- Clear pane in a cabinet door, through which the operator watches a magazine lift that moves at up to 500 mm/s. It also keeps hands out.
- The door is 1.5 mm painted steel. Its window is 155 mm wide and 380 mm high, with 2 mm corner radii, and the pane lies against the back of the door.
- Free room behind the door, from the window's centre: 125 mm toward the door pull, 180 mm toward the hinge, 330 mm up and down, and 15 mm deep.
- Someone may lean a hand on the middle from outside; take 150 N. This pushes the pane away from the door.
- No screws or frame may show from outside.
- Room temperature, wiped with mild cleaner. 40 a year.

A hand on the outside tries to push this pane off the door, so it needs enough area to hold by. I let it lap the window by 22 mm all round, which makes it 199 x 424 mm. The lap is 199 x 424 - 155 x 380 = 25,500 mm², and structural tape on it sees 150 / 25,500 = 0.006 MPa on average. The tape also leaves nothing to see from outside.

The material is polycarbonate, because it stays clear and doesn't splinter when struck. At 5 mm thick, a 150 N push in the middle bends it by about 0.017 x 150 x 155² / 27,800 = 2.2 mm, which is acceptable for a guard.

It is a flat piece routed from sheet, with no holes from which a crack could start. The corners have a 5 mm radius, so they are not sharp to handle.

CAD program (build123d, mm):

```python
"""Unload pane."""

from build123d import *

Z = Vector(0, 0, 1)


def pair(half, about=0):
    """The two values that lie half to either side of about."""
    return (about - half, about + half)


PANE_T, PANE_LAP = 5, 22  # bonded behind the skin with structural tape
FRONT_WINDOW_H = 380
WINDOWS = {"Load": (200, FRONT_WINDOW_H), "Chamber": (240, FRONT_WINDOW_H), "Unload": (155, FRONT_WINDOW_H), "End": (230, 485)}


def plate(xs, ys, zs, r=0, mode=Mode.ADD):
    """A rectangle between these limits, with corners of radius r, extruded along z."""
    with BuildSketch(Plane.XY.offset(min(zs))) as outline:
        with Locations((sum(xs) / 2, sum(ys) / 2)):
            Rectangle(abs(xs[1] - xs[0]), abs(ys[1] - ys[0]))
        if r:
            fillet(outline.vertices(), r)
    extrude(outline.sketch, abs(zs[1] - zs[0]), dir=Z, mode=mode)


window = "Unload"

with BuildPart() as sheet:
    plate(*(pair(size / 2 + PANE_LAP) for size in WINDOWS[window]), (-PANE_T, 0), 5)

result = sheet.part
```
